Each vacuum cup holder is clamped in a robot's tool plate by a pair of these, one above the plate and one below. With 10,000 holders a year, that makes 20,000 pieces.

The holder is an aluminium tube with an M14x1 thread, 31 mm long. The plate is up to 8 mm thick with a plain 14.5 mm hole, and the fitter wants 12 mm of height adjustment, so keep each piece within 5 mm of height. Tightening torque is 4.5 to 6 N m, by spanner. The holder dips into tray pockets, so stay inside a 23 mm circle. Each piece is threaded on from above, over an air fitting 11.8 mm wide.

Indoor air, light oil, 0 to 60 °C. Either face may end up against the plate.

At 20,000 a year a hexagon nut is worth cold forming: steel C10C wire, shaped in three blows, pierced, tapped M14x1 and zinc plated.

It is 17 mm across flats and so 19.6 mm over the corners, inside the 23 mm circle. That leaves 1.5 mm of wall outside the thread at the flats.

A height of 4 mm gives four turns of thread. Two nuts and an 8 mm plate take 16 mm of the 31, so about 15 mm is left for adjustment.

At 6 N m the clamp force is about 6/(0.2 × 0.014) = 2,140 N. The bearing face reaches 16.6 mm, which round a 14.5 mm hole leaves 51 mm², or 42 MPa on the plate. Both faces have the same 15° bevel, so the nut goes on either way up. The thread's core is 12.9 mm wide and passes the fitting.

CAD program (FreeCAD, mm):

```python
"""Nut."""

import math
import FreeCAD as App
import Part
from FreeCAD import Vector

EDGE = 0.2  # twice the chamfer on the bore's edges
MOUNT_D = 14
NUT_AF, NUT_H, NUT_FACE_D, NUT_BEVEL = 17, 4, 16.6, 15


def across_corners(af):
    return af / math.cos(math.radians(30))


def bevel_drop(af, face_d, angle):
    """How far a hexagon's corners lie under its face, when they are turned off from face_d at that angle."""
    return (across_corners(af) - face_d) / 2 * math.tan(math.radians(angle))


corner, drop, bore = across_corners(NUT_AF) / 2, bevel_drop(NUT_AF, NUT_FACE_D, NUT_BEVEL), MOUNT_D / 2

# The bevels run on 1 mm past the hexagon's corners
outer = corner + 1
outer_drop = drop + math.tan(math.radians(NUT_BEVEL))
c = EDGE / 2
section = [
    (bore + c, 0),
    (NUT_FACE_D / 2, 0),
    (outer, outer_drop),
    (outer, NUT_H - outer_drop),
    (NUT_FACE_D / 2, NUT_H),
    (bore + c, NUT_H),
    (bore, NUT_H - c),
    (bore, c),
]
profile = Part.Face(Part.makePolygon([Vector(x, 0, z) for x, z in section + section[:1]]))
turned = profile.revolve(Vector(0, 0, 0), Vector(0, 0, 1), 360)

angles = [math.radians(60 * i) for i in range(6)]
points = [Vector(corner * math.cos(a), corner * math.sin(a), 0) for a in angles]
hexagon = Part.Face(Part.makePolygon(points + points[:1])).extrude(Vector(0, 0, NUT_H))

nut = hexagon.common(turned).removeSplitter()

result = nut
Part.show(result)
```
